At each end of a pool robot that runs both ways, this part carries a free wheel and lets it steer slightly, so that paths vary. From the pool floor and the steering axis: a downward-facing seat lies at 54 mm, with a bore through it that narrows from 10.35 to 10.0 mm and ends at 71 mm; round the bore, 17 mm out, the seat has grooves 4.8 mm long radially, 2 mm wide and 2.6 mm deep that allow ±1.5°, a locked position at 180°, or 192–195°. The wheel is 45 mm across with a hub 16.8 mm long, on a pin of 7.5 mm that ends in 6.2 mm and has 24.2 mm between head and barbs. Owners must be able to take it out by hand and reset it. It may have to bear 75 N when the full robot is set down on one wheel; 100,000 a year.

Turning in a wet, unlubricated bore and snapping in by hand both point to acetal, injection moulded in one piece.

The 10 mm stem has a blind bore, which keeps its wall near 2.3 mm. The crown touches the seat only on a ring that reaches 6.8 mm from the axis, so friction has a short lever. A peg, 4 mm long and 1.8 mm wide, stands in the chosen groove.

A 4 mm wide tab, slit free from the stem, catches over the bore's end. It bends about 0.8 mm over 13.6 mm and, being curved, is about 3.4 mm deep at its root: 1.5 × 3.4 × 0.8 / 13.6² = 2.2% strain. Pressed in, it lets the fork out.

The axle sits 3 mm behind the stem, so the wheel follows in one direction and swings to a stop in the other. The legs clear the hub by 0.3 mm a side. Their holes, 7.75 and 6.45 mm, take the stepped pin from one side only.

The part in CadQuery (millimetres):

```python
"""End fork."""

import cadquery as cq

DRAFT = 1
TOWER_Z = 54
SOCKET_Z = 71
PEG_AT, PEG_T, PEG_L, PEG_H = 17, 1.8, 4, 2.2  # a fork's peg, from its stem
WHEEL_R = 22.5
FORK_W, FORK_IN, FORK_OUT, CROWN_R, CROWN_Z = 22, 8.3, 12.3, 19.5, 50
STEM_D, STEM_WALL, TAB_W, TAB_Z, BARB_Z, TRAIL = 10, 2.2, 4, 58, SOCKET_Z + 0.3, 3
AXLE_D = 7.5
AXLE_TIP = 6.2


def section(*corners):
    """An outline in radius (or x) and height."""
    return cq.Workplane("XZ").polyline(corners).close()


def pad(x0, x1, y0, y1, z0, z1, angle=DRAFT):
    """The outline as drawn at z0, narrowing toward z1."""
    feature = (
        cq.Workplane("XY")
        .moveTo((x0 + x1) / 2, (y0 + y1) / 2)
        .rect(x1 - x0, y1 - y0)
        .extrude(abs(z1 - z0), taper=angle)
    )
    if z1 < z0:
        feature = feature.mirror("XY")
    return feature.translate((0, 0, z0))


def axle_holes(trail):
    """The wide one is on -y."""
    return [
        cq.Workplane("XZ", origin=(-trail, -side * FORK_IN, WHEEL_R))
        .circle((d + 0.25) / 2)
        .extrude(side * (40 - FORK_IN))
        for d, side in ((AXLE_D, 1), (AXLE_TIP, -1))
    ]


def fork(trail):
    """A wheel fork about its stem; the axle lies trail behind it."""
    r, low, stem = FORK_W / 2, WHEEL_R - FORK_W / 2, STEM_D / 2
    leg = (
        cq.Workplane("XZ", origin=(-trail, 0, 0))
        .moveTo(r + 0.5, CROWN_Z + 1)
        .lineTo(-r - 0.5, CROWN_Z + 1)
        .lineTo(-r, WHEEL_R)
        .threePointArc((0, low), (r, WHEEL_R))
        .close()
        .extrude(-FORK_OUT)
        .intersect(
            cq.Workplane("YZ")
            .polyline([(FORK_IN, CROWN_Z + 2), (FORK_IN + 0.6, low - 1),
                       (FORK_OUT - 0.7, low - 1), (FORK_OUT - 0.1, CROWN_Z + 2)])
            .close()
            .extrude(FORK_W, both=True)
        )
    )
    rib = pad(-trail - 1.1, 1.1 - trail, FORK_OUT - 2, FORK_OUT + 5, CROWN_Z + 1, WHEEL_R + 8).intersect(
        cq.Workplane("YZ")
        .polyline([(FORK_OUT - 1, CROWN_Z + 2), (FORK_OUT - 1, WHEEL_R + 8),
                   (FORK_OUT + 0.3, WHEEL_R + 9), (FORK_OUT + 3.5, CROWN_Z + 2)])
        .close()
        .extrude(FORK_W, both=True)
    )

    # The crown bears on a narrow ring round the stem, so that it turns easily; the stem's bore is blind
    body = section(
        (0, CROWN_Z), (CROWN_R, CROWN_Z), (CROWN_R - 0.05, TOWER_Z - 1.2), (stem + 2.4, TOWER_Z - 0.7),
        (stem + 1.8, TOWER_Z), (stem, TOWER_Z), (stem - 0.15, SOCKET_Z - 0.5),
        (stem - STEM_WALL - 0.1, SOCKET_Z - 0.5), (stem - STEM_WALL - 0.3, CROWN_Z + 2), (0, CROWN_Z + 2),
    ).revolve(360, (0, 0, 0), (0, 1, 0))
    for part in (leg, rib):
        body = body.union(part).union(part.mirror("XZ"))
    # Two ribs tie the legs together under the stem
    for x in (0.8 - stem, stem - 0.8):
        body = body.union(pad(x - 1, x + 1, -FORK_IN - 1, FORK_IN + 1, CROWN_Z + 1, CROWN_Z - 3))
    for hole in axle_holes(trail):
        body = body.cut(hole)
    body = body.union(
        pad(-PEG_AT - PEG_L / 2, PEG_L / 2 - PEG_AT, -PEG_T / 2 - 0.05, PEG_T / 2 + 0.05, CROWN_Z + 1, TOWER_Z + PEG_H)
    )
    # A sprung tab of the stem catches over the upper end of the bore it turns in; pressed in, it lets the fork out for resetting
    slit = pad(TAB_W / 2, TAB_W / 2 + 1.2, 0.6, stem + 1, SOCKET_Z, TAB_Z, 0.6)
    return body.cut(slit).cut(slit.mirror("YZ")).union(fork_barb())


def fork_barb():
    stem, bore = STEM_D / 2, STEM_D / 2 - STEM_WALL - 0.1
    return (
        section(
            (bore, SOCKET_Z - 0.5), (stem - 0.15, SOCKET_Z - 0.5), (stem - 0.15, BARB_Z), (stem + 0.8, BARB_Z),
            (stem + 0.75, BARB_Z + 0.7), (stem - 0.9, BARB_Z + 4), (bore + 0.05, BARB_Z + 4),
        )
        .revolve(360, (0, 0, 0), (0, 1, 0))
        .intersect(pad(-TAB_W / 2, TAB_W / 2, 0, STEM_D, SOCKET_Z - 1, BARB_Z + 5))
    )


result = fork(TRAIL)
```
